A drone's battery would slide and chafe on its bare aluminium tray, so something soft goes between them. Datum: the middle of the battery, +y forward.

- Battery: 45 x 135 mm, 290 g, soft pouch cells, strapped down and changed several times a day.
- Strap slots in the tray start at x ±21.5 mm and must stay open.
- Six flush M2 screws lie in the tray below: x ±10.5 at y -21.5 and -42.5, and x ±12 at y 48. A 1.3 mm key must reach them with this piece in place.
- It stays on the tray when the battery is taken out.
- Headroom: 36.5 mm above the tray, for a battery swollen to 31 mm and a 1 mm strap.
- Dry indoor use; 300 a year.

Grip and softness call for rubber. EPDM sheet does both and is laser-cut, since a flat shape in this number needs no die.

At 2 mm thick it cushions the cells, and 36.5 - 2 - 31 - 1 = 2.5 mm of headroom is left over a swollen battery and its strap.

The pad is 38 mm wide, which keeps its edges 2.5 mm inside the strap slots. At 108 mm long it supports the battery over most of its length and leaves 13.5 mm free at each end. Corners have a 4 mm radius, so that they don't peel as batteries slide across.

It is glued down over the screws. Six 2.5 mm holes let the key through, while the rubber still covers the rims of the heads.

The model, in CadQuery:

```python
"""Battery pad. The origin lies on the tray, 12 mm behind the middle of the battery."""

import cadquery as cq

BATTERY_Y = 12
PAD_W, PAD_L, PAD_T, PAD_KEY_HOLE = 38, 108, 2, 2.5  # a key reaches the sensors' screws through the pad
DOWN_CAMERA_Y = -20
DOWN_CAMERA_PITCH = (21, 21)
FLOW_Y = 60
FLOW_PITCH = 24


def grid(pitch_x, pitch_y, y=0):
    """The four corners of a hole pattern about (0, y), anticlockwise from the front right."""
    return [(sx * pitch_x / 2, y + sy * pitch_y / 2) for sx, sy in ((1, 1), (-1, 1), (-1, -1), (1, -1))]


def pair(x, y):
    return [(x, y), (-x, y)]


SENSOR_HOLES = grid(*DOWN_CAMERA_PITCH, DOWN_CAMERA_Y) + pair(FLOW_PITCH / 2, FLOW_Y)

pad = (
    cq.Workplane("XY")
    .center(0, BATTERY_Y)
    .rect(PAD_W, PAD_L)
    .extrude(PAD_T)
    .edges("|Z")
    .fillet(4)
)
holes = cq.Workplane("XY").pushPoints(SENSOR_HOLES).circle(PAD_KEY_HOLE / 2).extrude(PAD_T)

result = pad.cut(holes)
```
